The elevator of a small aircraft hangs on four pin hinges, and the tailplane's rear spar is only 4 mm thick. Each hinge needs a backing piece ahead of that spar; 600 a year.

Measured forward from the hinge line, the spar fills 1 to 5. The hinge's round shank, 4.7 in diameter, runs on the tailplane's middle plane from 3 to 24. The skins' inner faces are 6.7 above and below that plane at 5, and 8.7 at 24. There is free room sideways.

When the elevator's servo stalls it pushes with 82 N, and the hinge nearest to it takes about 50 N of that, fore or aft. The skins are thin and must not be loaded at one point. Keep it light: it sits far behind the balance point.

In the spar alone the shank would have 2 mm of hold, from 3 to 5. This block adds 18.9 mm, about 280 mm² of bonded surface, so 50 N is 0.2 MPa.

It is a spruce wedge, 13.3 high at the spar and 17.3 at the front, which fills the space between the skins less 0.1 mm for epoxy on each side. The hinge's load so reaches both skins over an area and not through the spar's edge.

Its width of 14 leaves 4.6 mm of wood either side of the 4.8 mm hole. The section is constant across that width, so blocks are sawn one after another from a bevelled strip, then drilled on the middle plane.

The part in FreeCAD (millimetres):

```python
"""Tail hinge block."""

import math
import FreeCAD as App
import Part
from FreeCAD import Vector

BOND = 0.1
HINGE_GAP = 1
HINGE_D = 4.8
HINGE_REACH = 24
HINGE_BLOCK = 14
TAIL_SKIN = 0.4
TAIL_HINGE = 215
TAIL = ((1, 4, 55), (1, 25, 22), (1, 150, 13), (84, 500, 6))  # flat, radius, angle: from the leading edge aft
SPAR = 4  # thickness of the fixed spar that carries the hinges


def sin(degrees):
    return math.sin(math.radians(degrees))


def cos(degrees):
    return math.cos(math.radians(degrees))


def inward(heading):
    return Vector(sin(heading), -cos(heading), 0)


def under_skin(steps, y, thickness):
    """The height of the bond line at y, which lies on the last flat, aft of all the arcs."""
    at, heading = Vector(0, 0, 0), 90
    for flat, radius, angle in steps:
        after = at + Vector(cos(heading), sin(heading), 0) * flat
        centre = after + inward(heading) * radius
        heading -= angle
        at = centre - inward(heading) * radius
    at = at + inward(heading) * (thickness + BOND)
    return at.y + (y - at.x) * sin(heading) / cos(heading)


def fixed_section(front, rear):
    """The room between the skins ahead of a control surface, about the hinge line."""
    top_front = under_skin(TAIL, TAIL_HINGE + front, TAIL_SKIN)
    top_rear = under_skin(TAIL, TAIL_HINGE + rear, TAIL_SKIN)
    return [(front, -top_front), (rear, -top_rear), (rear, top_rear), (front, top_front)]


section = fixed_section(-HINGE_REACH, -HINGE_GAP - SPAR - BOND)

points = [Vector(-HINGE_BLOCK / 2, y, z) for y, z in section]
outline = Part.Face(Part.makePolygon(points + points[:1]))
seat = outline.extrude(Vector(HINGE_BLOCK, 0, 0))
bore = Part.makeCylinder(HINGE_D / 2, 2 * HINGE_REACH, Vector(0, -HINGE_REACH, 0), Vector(0, 1, 0))

result = seat.cut(bore)
Part.show(result)
```
